This is the face of a small scanner head, the part that the client looks at. It hides the electronics, lets three optical units see out, and carries a lamp board. Sizes: z up from the middle lens, y across, depth back from the front face.

- Optical units: clear openings of 16 mm at z 42, 0 and −109. Lens barrels up to 26 mm across begin 3.5 mm deep.
- Lamp board: a ring 58 mm outside and 28 inside, 1.6 thick, round the middle lens. It has twelve lamps on a 48 mm circle and screw holes at z ±18.
- A metal bench stands at the side, with its face at y −14.5 and M3 threads 22 mm deep at z −60 and 65.
- The head's front is 74 mm wide, from z −159 to 96. Its rounded edges leave a flat 48 mm wide. Round the middle lens it swells to 86 mm, with a flat 64 mm across.
- No stray light from the lamps into the lenses. No screws in view.
- Ten a year.

Lugs, posts and windows on one thin plate suit printing: dark grey PA12, laser-sintered, 3 mm thick.

- The strip is 45 × 221 mm, with a 62 mm disc round the middle lens that covers the lamp board.
- The middle opening narrows from 30 mm in front to 24 behind. The wide mouth keeps the edge out of the view. The narrow end is smaller than a 26 mm barrel, and so covers the gap round it.
- Each lamp shines through its own 5 mm hole, with solid plastic between it and the lens. The plate alone gives this only within its own 3 mm: behind it, light would reach the lenses through the 0.5 mm slit between plate and barrels. So two rings on its back, 3.5 mm high, meet the lamp board. One is 28 mm inside and 32 outside, runs into the two posts and leaves 1 mm round a 26 mm barrel; the other is 55 inside and 58 outside.
- The other two units look through round holes of 20 mm. The clear openings lie 3.5 mm behind the front face, so windows of the same 16 mm would cut into a view that widens. Holes of 20 mm leave 2 mm all round and let the view widen by nearly 30° to each side.
- Two posts hold the lamp board 6.5 mm deep, which leaves 3.5 mm behind the plate for the lamps.
- Two lugs, 4 mm thick, reach back along the bench and are screwed to it from the side, so the face shows no screws.

The part in build123d (millimetres):

```python
"""Front strip. The dark face of the head; two lugs behind it are screwed to the optical bench"""

import math
from build123d import *

STRIP_W, STRIP_Z, STRIP_RING = 45, (-143, 78), 62
DEPTH_CAMERA_Z = 42
PROJECTOR_Z = -109
MODULE_W = 29
LAMPS = 12
LAMP_R = 24
LAMP_BOARD_X = 6.5
LAMP_SCREWS = [(0, -18), (0, 18)]
LAMP_RINGS = [(55, 58), (28, 32)]  # inside and outside diameter; the outer ring first, as its bore would cut the inner one away
WINDOW_D = 20  # 2 mm more all round than the clear openings behind
STRIP_SCREWS = [(22, -60), (22, 65)]
STRIP_LUG = 4
CLEARANCE = {3: 3.4, 4: 4.5, 5: 5.5, 6: 6.6, 8: 9}


def polar(r, angle, about=(0, 0)):
    return (about[0] + r * math.cos(math.radians(angle)), about[1] + r * math.sin(math.radians(angle)))


def outline(*corners):
    """A polygon of (x, y) or (x, y, corner radius)."""
    with BuildSketch() as sketch:
        Polygon(*[c[:2] for c in corners], align=None)
        for x, y, radius in (c for c in corners if len(c) == 3):
            fillet(sketch.vertices().sort_by_distance((x, y, 0))[0], radius)
    return sketch.sketch


def oblong(x0, x1, y0, y1, radius=0):
    return outline(*[(*c, radius) if radius else c for c in ((x0, y0), (x1, y0), (x1, y1), (x0, y1))])


def slab(sketch, z0, z1, plane=Plane.XY, mode=Mode.ADD):
    """Extrudes a sketch from z0 to z1 along the plane's normal."""
    extrude(plane.offset(z0) * sketch, amount=z1 - z0, dir=plane.z_dir, mode=mode)


def block(x0, x1, y0, y1, z0, z1, mode=Mode.ADD):
    slab(oblong(x0, x1, y0, y1), z0, z1, mode=mode)


def rods(points, d, z0, z1, plane=Plane.XY, mode=Mode.ADD):
    with Locations(*[plane.location * Pos(x, y, (z0 + z1) / 2) for x, y in points]):
        Cylinder(d / 2, abs(z1 - z0), mode=mode)


def holes(points, d, z0, z1, plane=Plane.XY):
    rods(points, d, z0, z1, plane, Mode.SUBTRACT)


def strip_face(play):
    with BuildSketch() as face:
        add(oblong(-STRIP_W / 2 - play, STRIP_W / 2 + play, STRIP_Z[0] - play, STRIP_Z[1] + play, 4))
        Circle(STRIP_RING / 2 + play)
    return face.sketch


side = MODULE_W / 2
with BuildPart() as strip:
    slab(strip_face(0), 0, 3, Plane.YZ)
    for x, z in STRIP_SCREWS:
        block(3, x + 7, -side, STRIP_LUG - side, z - 7, z + 7)
    for inside, outside in LAMP_RINGS:  # they meet the lamp board and keep its light from the lenses
        rods([(0, 0)], outside, 3, LAMP_BOARD_X, Plane.YZ)
        holes([(0, 0)], inside, 3, LAMP_BOARD_X, Plane.YZ)
    rods(LAMP_SCREWS, 5, 3, LAMP_BOARD_X, Plane.YZ)
    holes(LAMP_SCREWS, 1.7, 1, LAMP_BOARD_X, Plane.YZ)
    revolve(outline((0, 0), (0, 15), (3, 12), (3, 0)), Axis.X, mode=Mode.SUBTRACT)
    holes([polar(LAMP_R, (k + 0.5) * 360 / LAMPS) for k in range(LAMPS)], 5, 0, 3, Plane.YZ)
    holes([(0, DEPTH_CAMERA_Z), (0, PROJECTOR_Z)], WINDOW_D, 0, 3, Plane.YZ)
    holes(STRIP_SCREWS, CLEARANCE[3], side - STRIP_LUG, side, Plane.XZ)

result = strip.part
```
